Inside a robot arm's hollow stage, something must hold the upper roller pin of a belt loop and let it move 4 mm up or down to set the tension, while the roller is pulled down with up to 1.2 kN. Taking the pin's axis as datum, the M8 pin passes a slot in the stage's 10 mm side wall and its thread reaches 12 mm beyond the wall's inner face, into a cavity 12 mm wide; an M5 screw, 50 mm long, comes down from a plate whose top is 92 mm above, 7 mm inside that same face. The stage ends 80 mm above the pin, and 400 are needed a year.

A plain bar does the job: the M5 screw draws it up, and tightening the pin then clamps it against the wall. It is 11.2 mm wide, so it slides with 0.4 mm either side, and 14 mm deep, which puts the M5 thread on the screw's line and gives the pin's 12 mm of thread a full hold.

The M8 hole leaves only 1.6 mm of wall on each side. The tightened pin strains these walls far harder than the belt does, so I mill it from steel bar and not aluminium. The section there is 3.2 x 14 = 45 mm², or 27 MPa at 1.2 kN, and the M5 screw sees 1200 / 14.2 = 85 MPa.

The bar reaches 56 mm above the pin. The 50 mm screw then has 14 mm of thread in mid-travel, 10 mm at the lowest position and 18 mm at the highest, within a thread 20 mm deep. At the top of its travel the bar still stays 20 mm below the stage's end.

The model, in build123d:

```python
"""Tension slide. A screw from the top plate draws it up; the upper roller's pin then clamps it to the stage's wall."""

import math
from collections import namedtuple
from build123d import *

Y = Vector(0, 1, 0)
Z = Vector(0, 0, 1)
CUT = Mode.SUBTRACT


def both(half, middle=0):
    return [middle - half, middle + half]


PITCH = {3: 0.5, 4: 0.7, 5: 0.8, 6: 1, 8: 1.25, 10: 1.5, 12: 1.75, 16: 2}
Bearing = namedtuple("Bearing", "bore ring outside width")
B6900 = Bearing(10, 13.8, 22, 6)
TOOTH_PITCH = 5
PITCH_LINE = 0.57
DOUBLING_BELT = 15
DOUBLING_TEETH = 28


def pitch_radius(teeth):
    return teeth * TOOTH_PITCH / 2 / math.pi


def tip_radius(teeth):
    return round(pitch_radius(teeth) - PITCH_LINE, 2)


Idler = namedtuple("Idler", "name teeth radius belt width collar bearing stud reach")  # stud, reach: its pin's thread, and that thread's length
DOUBLING = Idler("Doubling", DOUBLING_TEETH, tip_radius(DOUBLING_TEETH), DOUBLING_BELT, 19, 7, B6900, 8, 22)
SLIDE_W = 11.2
SLIDE_D = 14
SLIDE_Z = [-20, 56]


def along(plane, at):
    """A base plane moved to that coordinate on its own axis, and the direction of that axis."""
    way = Vector(*(abs(c) for c in plane.z_dir))
    return Plane(way * at, plane.x_dir, plane.z_dir), way


def outline(corners):
    """A closed wire through (u, v) corners; a third number rounds that corner."""
    points, ends = [Vector(*c[:2]) for c in corners], []
    edges = []
    for k, here in enumerate(points):
        radius = corners[k][2] if len(corners[k]) > 2 else 0
        if not radius:
            ends.append((here, here))
            continue
        back, on = (points[k - 1] - here).normalized(), (points[(k + 1) % len(points)] - here).normalized()
        half = math.radians(back.get_angle(on)) / 2
        start, end = (here + way * (radius / math.tan(half)) for way in (back, on))
        edges.append(Edge.make_three_point_arc(start, here + (back + on).normalized() * (radius / math.sin(half) - radius), end))
        ends.append((start, end))
    edges += [Edge.make_line(a[1], b[0]) for a, b in zip(ends, ends[1:] + ends[:1]) if (a[1] - b[0]).length > 1e-6]
    return Wire(edges)


def oblong(us, vs, radius=0):
    return [(us[0], vs[0], radius), (us[1], vs[0], radius), (us[1], vs[1], radius), (us[0], vs[1], radius)]


def prism(plane, corners, span, mode=Mode.ADD):
    """Sketch an outline on a base plane, and extrude it over a span of the third axis."""
    start, way = along(plane, min(span))
    with BuildSketch(start) as sketch:
        add(Face(outline(corners)))
    extrude(sketch.sketch, max(span) - min(span), dir=way, mode=mode)


def rods(points, way, diameter, length, mode=Mode.ADD):
    with Locations([Plane(p + way * (length / 2), z_dir=way).location for p in points]):
        Cylinder(diameter / 2, length, mode=mode)


def drill(points, way, diameter, depth):
    rods(points, way, diameter, depth, CUT)


def tap(points, way, screw, depth, blind=False):
    """Tapped holes at their major diameter; a blind one has its core hole two pitches deeper."""
    drill(points, way, screw, depth)
    if blind:
        drill(points, way, round(screw - PITCH[screw], 1), depth + 2 * PITCH[screw])


with BuildPart() as slide:
    prism(Plane.XZ, oblong(both(SLIDE_W / 2), SLIDE_Z, 1), both(SLIDE_D / 2))
    tap([Y * (SLIDE_D / 2)], -Y, DOUBLING.stud, SLIDE_D)
    tap([Z * SLIDE_Z[1]], -Z, 5, 20, blind=True)

result = slide.part
```
